An arm joins drive wheel and front castor on each side of a delivery robot and bears the frame between them. Positions are ahead of and above the wheel's axle.
- Axle: 16 mm, with a flat 6.5 mm below its axis, clamped from below by a cap with two M8 screws 34 mm apart.
- Fixed 32 mm bush that rests on the arm: 131, 81.
- Guide pin, 25 mm: 225, 76; its flange has four M6 screws on a 49 mm circle.
- Castor plate: 280, 23, with two M8 screws 56 mm apart. The castor touches the floor at 250.
- Damper tip: 270, 54.
- Rubber buffers: at 180, 102.7, met after the nose rises 2 degrees; at 0, 77, met after the wheel rises 10 degrees.
- Tray under the arm: its top is at 28, from 90 to 205 ahead, met after the wheel drops 5 degrees about the guide pin.
- Loads: 750 N at the bush, 265 N braking force at the floor, 83 below the axle. The tyre runs 61 mm outboard of the arm's middle, the castor 44.
- Width available: 28 mm. One part for both sides; 200 a year.

All the interfaces lie in one plane, so the arm is a profile in 20 mm 6061-T6 plate, symmetrical about its middle and usable on either side. A laser cuts the blank. Eye, saddle, windows and seats are then milled, and the threads are cut in a jig that locates in the eye.

Bending is highest under the saddle. The wheel takes 119 / 250 = 48% of 750 N, which at 131 mm gives 47 N m; braking adds 265 N x 134 mm = 36. The section there is 28 mm deep, so 83 N m / 2613 mm3 = 32 MPa. The tyre runs 61 mm outboard, so braking also bends the section sideways, by 16 N m / 1867 mm3 = 9 MPa, and the wheel's 357 N twist it by 22 N m, which is 9 MPa of shear. Together that is 44 MPa at most, against a yield strength of 240.

The saddle is an open cup below the bush, so the arm can drop away from it. A round hump of 20 mm radius meets the front buffer, and a flat takes the damper. The foot ends 0.3 mm above the axle's flat, so the cap clamps the axle and not the arm. Three 24 mm windows save mass.

The part in FreeCAD (millimetres):

```python
"""Rocker arm. Its leg takes the motor's axle, its nose the front castor, its eye the pin and its hump the front buffer. It serves both sides.

Drawn with x from its middle plane, y to the rear and z up from the floor: the wheel's axle is at y = 0, z = 83, and ahead is -y."""

import math
import FreeCAD as App
import Part
from FreeCAD import Vector

SKIRT_Z = 108
TRAY_T = 3
FLOOR_Z = SKIRT_Z + TRAY_T
WHEEL_D = 166
AXLE_Z = WHEEL_D / 2
AXLE_D = 16
AXLE_FLAT = 6.5
PIVOT_Y, PIVOT_Z = -131, 164
DIP, ROCK, DROOP = 2, 10, 5  # degrees about the bush to the front and to the rear buffer, and about the pin down to the tray
LINK_L = 94
LINK_TILT = 3
PIN_Y, PIN_Z = PIVOT_Y - LINK_L * math.cos(math.radians(LINK_TILT)), PIVOT_Z - LINK_L * math.sin(math.radians(LINK_TILT))
SHAFT_D = 25
ARM_T, ARM_EYE, ARM_CORNER = 20, 31, 8
ARM_LEG, ARM_HEEL_Z, ARM_NOSE_Z, ARM_THROAT, ARM_BELLY_Y, ARM_BACK_Y, ARM_BACK_Z = 52, 88, 137, (-222, 127.5), (-125, -78), (-68, -152), 154
ARM_WINDOW, ARM_WINDOWS = 24, ((-183, 146), (-34, 122), (-2, 116))
HUMP_Y, HUMP_R = -180, 20  # its centre is level with the bush's
SADDLE_D = 32
SADDLE_PLAY = 0.2
PIN_PITCH_D = 49
CLAMP_GAP, CLAMP_PITCH, AXLE_PLAY, TAP_L, DRILL_L = 0.3, 34, 0.04, 20, 24
CLAMP_Z = AXLE_Z - AXLE_FLAT + CLAMP_GAP
BUFFER_AT = ((HUMP_Y, PIVOT_Z + (PIVOT_Y - HUMP_Y) * math.sin(math.radians(DIP)) + HUMP_R), (0, 160))  # y and z of their faces, front and rear
LEAD_IN = 0.5
CASTOR_Y = (-280, 250)
CASTOR_H = 100
SEAT_L = 82
SEAT_T = 6
SEAT_PITCH = 56
SEAT_Z = CASTOR_H + SEAT_T
SIDES = (1, -1)

PIN_HOLES = [(PIN_Y + i * PIN_PITCH_D / math.sqrt(8), PIN_Z + j * PIN_PITCH_D / math.sqrt(8)) for i in SIDES for j in SIDES]


def holes(places, d):
    """Holes through the arm, each at its (y, z)."""
    return [Part.makeCylinder(d / 2, 2 * ARM_T, Vector(-ARM_T, y, z), Vector(1, 0, 0)) for y, z in places]


def stop_face(y, level, centre, swing):
    """The point over y of an edge of the arm which lies flat at that level when the arm has swung so far about the centre."""
    tilt = math.radians(swing)
    return y, centre[1] + (level - centre[1] - (y - centre[0]) * math.sin(tilt)) / math.cos(tilt)


def eye_tangent(y, z):
    """Where a line from the point meets the top of the arm's eye."""
    angle = math.atan2(z - PIN_Z, y - PIN_Y) + math.copysign(math.acos(ARM_EYE / math.hypot(y - PIN_Y, z - PIN_Z)), y - PIN_Y)
    return PIN_Y + ARM_EYE * math.cos(angle), PIN_Z + ARM_EYE * math.sin(angle)


def hump_feet(start, end):
    """Where the line from start to end enters and leaves the hump's circle."""
    length = math.dist(start, end)
    dy, dz = (end[0] - start[0]) / length, (end[1] - start[1]) / length
    y, z = HUMP_Y - start[0], PIVOT_Z - start[1]
    middle = y * dy + z * dz
    half = math.sqrt(HUMP_R**2 - (y * dz - z * dy) ** 2)
    return [(start[0] + d * dy, start[1] + d * dz) for d in (middle - half, middle + half)]


def line(*points):
    return Part.makePolygon([Vector(-ARM_T / 2, y, z) for y, z in points]).Edges


def arc(*points):
    return [Part.Arc(*[Vector(-ARM_T / 2, y, z) for y, z in points]).toShape()]


def arm_blank():
    """The arm with its corners rounded, before its bores."""
    nose, heel, leg = CASTOR_Y[0] - SEAT_L / 2, CASTOR_Y[0] + SEAT_L / 2, ARM_LEG / 2
    below = [ARM_THROAT, *[stop_face(y, FLOOR_Z, (PIN_Y, PIN_Z), -DROOP) for y in ARM_BELLY_Y], (-leg, ARM_HEEL_Z)]
    aft = [*[stop_face(y, BUFFER_AT[1][1], (PIVOT_Y, PIVOT_Z), ROCK) for y in (leg, -leg)], *[(y, ARM_BACK_Z) for y in ARM_BACK_Y]]
    fore = [(PIN_Y - ARM_EYE, ARM_NOSE_Z), (nose, ARM_NOSE_Z)]  # the flat under the damper
    eye_rear, eye_front = eye_tangent(*aft[-1]), (PIN_Y - ARM_EYE, PIN_Z)
    hump = hump_feet(aft[-1], eye_rear)
    axle_r = (AXLE_D + AXLE_PLAY) / 2

    outline = line(eye_front, *fore, (nose, SEAT_Z), (heel, SEAT_Z), *below, (-leg, CLAMP_Z), (-axle_r, CLAMP_Z), (-axle_r, AXLE_Z))
    outline += arc((-axle_r, AXLE_Z), (0, AXLE_Z + axle_r), (axle_r, AXLE_Z))
    outline += line((axle_r, AXLE_Z), (axle_r, CLAMP_Z), (leg, CLAMP_Z), *aft, hump[0])
    outline += arc(hump[0], (HUMP_Y, PIVOT_Z + HUMP_R), hump[1])
    outline += line(hump[1], eye_rear)
    outline += arc(eye_rear, (PIN_Y, PIN_Z + ARM_EYE), eye_front)
    blank = Part.Face(Part.Wire(outline)).extrude(Vector(ARM_T, 0, 0))

    corners = [Vector(0, y, z) for y, z in [*below, *aft, *fore, *hump]]
    return blank.makeFillet(ARM_CORNER, [e for e in blank.Edges if any(e.CenterOfMass.distanceToPoint(c) < 0.01 for c in corners)])


ARM_FOOT_HOLES = [Vector(0, j * CLAMP_PITCH / 2, CLAMP_Z) for j in SIDES] + [Vector(0, CASTOR_Y[0] + j * SEAT_PITCH / 2, SEAT_Z) for j in SIDES]

arm = arm_blank()
for bore in holes([(PIN_Y, PIN_Z)], SHAFT_D) + holes([(PIVOT_Y, PIVOT_Z + SADDLE_PLAY)], SADDLE_D + 2 * SADDLE_PLAY):
    arm = arm.cut(bore)
arm = arm.makeChamfer(LEAD_IN, [e for e in arm.Edges if isinstance(e.Curve, Part.Circle) and abs(e.Curve.Radius - SHAFT_D / 2) < 0.01])
for place in ARM_FOOT_HOLES:
    arm = arm.cut(Part.makeCylinder(8 / 2, TAP_L, place))
    arm = arm.cut(Part.makeCylinder(6.8 / 2, DRILL_L, place))
for hole in holes(PIN_HOLES, 6) + holes(ARM_WINDOWS, ARM_WINDOW):
    arm = arm.cut(hole)

result = arm
Part.show(result)
```
